Design the front wall of a welded box column that carries a small crane's turret on a horizontal hinge pin. Heights are from the pin's axis, which passes square through the wall. The wall closes two 20 mm side plates whose outer faces are 196 mm apart; their front edges run from 575 to 180 mm below the axis. It holds a welded pivot boss of 90 mm outside diameter. Two cylinder lugs, 20 mm thick and 180 mm high, are welded to its face, 82 mm either side of the middle and centred 350 mm below the axis. The turret's flat underside lies 80 mm above the axis and rocks ±15° about it. The boss presses on the wall with up to 135 kN, up or down. Sixty are needed a year.

This is a flat plate with a heavy load in its own plane, so it is cut by laser from 20 mm S355 and welded to the side plates.

It is 196 mm wide, flush with the sides, and starts 570 mm below the axis. From 150 mm below the axis it tapers towards the pin. Beside the 90.3 mm hole for the boss, 68 mm of width is left: 135,000 / (68 x 20) = 99 MPa, without counting the boss. The hole's 0.3 mm of play lets the boss be set true before welding.

The top ends 72 mm above the axis, with R62 corners that nearly follow a circle round the pin. The underside therefore clears it by 8 mm when level and still by about 4 mm at 15°. The lugs stand almost in line with the side plates, so the cylinder's force goes into those and doesn't bend the wall. A 76 x 90 mm window lies 230 mm below the pin.

The part in CadQuery (millimetres):

```python
"""Column front. Heights (z) are from the ground: the pin's axis runs along x at z = 970. The wall's inner face lies at x = 0."""

import cadquery as cq

SEAT_PLAY = 0.3
ROLL_Z = 970
COLUMN_Y = 98
COLUMN_T = 20
COLUMN_TOP = 790
TUBE_D = 90

port = 740
shoulder = COLUMN_TOP + 30

column = (
    cq.Workplane("YZ")
    .polyline([
        (COLUMN_Y, 400),
        (COLUMN_Y, shoulder),
        (70, ROLL_Z + 72),
        (-70, ROLL_Z + 72),
        (-COLUMN_Y, shoulder),
        (-COLUMN_Y, 400),
    ])
    .close()
    .extrude(COLUMN_T)
)
column = column.edges("|X").filter(lambda e: abs(e.Center().z - shoulder) < 1).fillet(60)
column = column.edges("|X and >Z").fillet(62)

seat = (
    cq.Workplane("YZ", origin=(0, 0, ROLL_Z))
    .circle((TUBE_D + SEAT_PLAY) / 2)
    .extrude(COLUMN_T)
)

window = (
    cq.Workplane("YZ", origin=(0, 0, port))
    .rect(76, 90)
    .extrude(COLUMN_T)
    .edges("|X")
    .fillet(30)
)

result = column.cut(seat).cut(window)
```
